- A finger grip for a small clear plastic disc that the user swings aside to drip liquid through a lid, often with gloves on.
- The disc is 3 mm thick and turns on a pivot 49 mm from the grip. Moving it takes about 1 N.
- A threaded steel insert, M3 inside and 4 mm outside, is fixed in the disc and stands 2.5 mm above its top. The plastic must not be squeezed.
- The thread is open from above, and reaches 2.5 mm below the disc's top.
- Drops of acetone, isopropanol and resist; wiped clean.
- Nothing above or beside it limits its size.
- Needed: 100 a year.

With a force of 1 N, the grip only has to be easy to find and to clean. I make it a plain collar, 7 mm in diameter and 7.2 mm high, turned from 303 stainless, which takes every solvent named. A moulded knob would need a tool and a plastic that stands acetone.

The underside has a counterbore, 4.1 mm wide and 2.2 mm deep, that drops over the insert. It centres the collar, and lets the screw clamp it on the insert's end, so that the plastic isn't squeezed. A counterbore only as deep as the insert stands proud, 2.5 mm, wouldn't ensure that: a cut slightly too deep, or an insert set slightly low, would put the collar on the plastic. The depth of 2.2 mm leaves a gap of 0.3 mm under the collar, or 0.1 mm if both sizes are 0.1 mm off.

A 3.2 mm hole runs right through for an M3 × 8 screw from above. The screw reaches 0.5 mm below the disc's top and so has 3 mm of thread in the insert. Its low head is 7 mm wide, the same as the collar, and closes the top. The upper edge is broken by 0.3 mm so that it doesn't cut a glove.

The model, in CadQuery:

```python
"""Cover knob."""

import cadquery as cq

CLOSE_M3 = 3.2
EDGE = 0.3
KNOB_D = 7
KNOB_H = 7.2
INSERT_HOLE = 4.1
INSERT_PROUD = 2.5
GAP = 0.3  # under the collar, which rests on the insert and not on the plastic

knob = (
    cq.Workplane("XY")
    .circle(KNOB_D / 2)
    .extrude(KNOB_H)
    .faces(">Z")
    .edges()
    .chamfer(EDGE)
    .faces(">Z")
    .workplane()
    .hole(CLOSE_M3)
    .faces("<Z")
    .workplane()
    .hole(INSERT_HOLE, INSERT_PROUD - GAP)
)

result = knob
```
